- Job: join the swivel bearing housing of a front castor to the welded steel frame of a 115 kg outdoor robot.
- Datum: the swivel axis, and a level 258 above ground.
- Frame: two 40 mm square steel tubes run fore and aft, centred 70 either side of the axis, with their undersides on the datum level.
- Housing: stands between the tubes with its base on the same level. Round flange 94 across and 8 thick, with four 9 mm holes on a 76 circle at 45 degrees.
- A 27 mm swivel pin passes down through the part and turns freely.
- The fork's top sweeps round 239 above ground, so part and fasteners share 19 mm.
- Load: 850 N upward at the wheel, whose contact trails the axis by 60.
- Wet turf, grit. 60 a year.

A flat plate under both tubes does the whole job, so it is laser-cut from 8 mm S235, welded to the frame and powder-coated with it.

It is 192 wide. The tubes' outer faces are 180 apart, so a 6 mm ledge is left on each side for a fillet weld. The length of 110 leaves 8 mm before and behind the housing's flange.

The trailing load makes a moment of 51 N m. Over bolts 54 apart, with the direct load added, each rear bolt sees about 690 N, 23 mm from the tube. This bends the plate's rear half by 690 x 23 = 15.9 N m, which runs on between the bolts, where the plate is weakest across its bore. Half the plate, less half the bore, has a section modulus of 405 mm³, so the stress is 39 MPa.

Thickness is also limited from below. M8 x 25 bolts through flange and plate end 17 under the datum, 2 mm above the turning fork. The 34 mm bore clears the pin by 3.5 all round, and the four 9 mm holes repeat the housing's.

The part in build123d (millimetres):

```python
"""Castor plate. The swivel axis is x = y = 0, with y fore and aft; the datum level is the plate's top, z = 8."""

import math
from build123d import *

CLEAR = {3: 3.4, 4: 4.5, 5: 5.5, 6: 6.6, 8: 9}
TUBE = 40
BOOM_X = 70
CROWN_T = 8
SWIVEL_BOLTS = (76, 4, 45)


def sin(degrees):
    return math.sin(math.radians(degrees))


def cos(degrees):
    return math.cos(math.radians(degrees))


def circle_of(diameter, count, start=0):
    return [(diameter / 2 * cos(start + 360 * k / count), diameter / 2 * sin(start + 360 * k / count)) for k in range(count)]


def holes(diameter, points):
    """Round faces at those points, to be cut from a sketch as holes."""
    return [Pos(*point) * Face(Wire.make_circle(diameter / 2)) for point in points]


def plate(width, length, thickness, radius, *bores, centre=(0, 0)):
    """A flat plate with round corners; each of bores is a diameter and its places."""
    with BuildPart() as piece:
        with BuildSketch():
            with Locations(centre):
                RectangleRounded(width, length, radius)
            for diameter, points in bores:
                add(holes(diameter, points), mode=Mode.SUBTRACT)
        extrude(amount=thickness)
    return piece.part


result = plate(2 * BOOM_X + TUBE + 12, 110, CROWN_T, 10, (34, [(0, 0)]), (CLEAR[8], circle_of(*SWIVEL_BOLTS)))
```
